In a camera mast this gear turns the head through a friction clutch that slips at 1.2 N m when somebody twists the head by hand. It meshes at 13.5 mm centres with an 18-tooth steel pinion of module 0.5, 20 degrees, at a ratio of 2:1, and the pinion's teeth are free of its set screw over 6.4 mm of length. The gear rides on a 10 mm seat between two PTFE-faced washers, 10 mm inside and 16 mm outside, pressed together with 730 N; it runs in lithium grease at 8 rpm, and ten are needed a year.

The ratio and centres fix 36 teeth of module 0.5, so the outside is 19 mm. That leaves room for the 16 mm washers inside the teeth.

At slip the tooth force is 1.2 / 0.009 = 133 N. With a width of 5 mm and a form factor of 0.38, the root stress is 133 / (5 x 0.5 x 0.38) = 140 MPa, reached only while the clutch slips. Brass carries that, runs well against the steel pinion and gives the washers a smooth face that does not rust. The 5 mm width also keeps the gear clear of the pinion's set screw.

The bore is 10.03 mm, a running fit, because the gear must turn on its seat when the clutch slips. Bore and outside are cut in one chucking; the blank is then parted off, faced and hobbed.

CAD program (CadQuery, mm):

```python
"""Pan gear. Its axis is z, which points up and is measured from the top of the mast's tube."""

import math
import cadquery as cq

OUTER_EDGE, BORE_EDGE = 0.2, 0.1  # edge breaks outside and at the bore's mouths
BACKLASH = 0.05
PAN_MODULE = 0.5
PAN_TEETH = 36
PAN_GEAR_Z = (-169.5, -164.5)
PAN_SEAT = 10


def tip_d(module, teeth):
    return module * (teeth + 2)


def teeth(module, count, z=0, backlash=BACKLASH):
    """The outline of a 20 degree involute wheel with a tooth on +x."""
    pressure, pitch_r = math.radians(20), module * count / 2
    base, root, tip = pitch_r * math.cos(pressure), pitch_r - module * 1.25, tip_d(module, count) / 2
    middle, step = (root + tip) / 2, math.tau / count

    def involute(angle):
        return math.tan(angle) - angle

    def half(r):
        return (module * math.pi / 2 - backlash) / (2 * pitch_r) + involute(pressure) - involute(math.acos(min(base / r, 1)))

    def point(r, angle):
        return r * math.cos(angle), r * math.sin(angle)

    outline = cq.Workplane("XY", origin=(0, 0, z)).moveTo(*point(root, -half(root)))
    for k in range(count):
        a = k * step
        outline = (
            outline
            .threePointArc(point(middle, a - half(middle)), point(tip, a - half(tip)))
            .threePointArc(point(tip, a), point(tip, a + half(tip)))
            .threePointArc(point(middle, a + half(middle)), point(root, a + half(root)))
            .threePointArc(point(root, a + step / 2), point(root, a + step - half(root)))
        )
    return outline.close()


bottom, top = PAN_GEAR_Z
tip_r = tip_d(PAN_MODULE, PAN_TEETH) / 2
bore_r = (PAN_SEAT + 0.03) / 2
flare = 1  # the envelope's bevels run on past the tips

# Half the section of the bored envelope that bevels the teeth
envelope = (
    cq.Workplane("XZ")
    .polyline([
        (tip_r - OUTER_EDGE, bottom),
        (tip_r + flare, bottom + OUTER_EDGE + flare),
        (tip_r + flare, top - OUTER_EDGE - flare),
        (tip_r - OUTER_EDGE, top),
        (bore_r + BORE_EDGE, top),
        (bore_r, top - BORE_EDGE),
        (bore_r, bottom + BORE_EDGE),
        (bore_r + BORE_EDGE, bottom),
    ])
    .close()
    .revolve(360, (0, 0, 0), (0, 1, 0))
)

gear = teeth(PAN_MODULE, PAN_TEETH, bottom).extrude(top - bottom).intersect(envelope)

result = gear
```
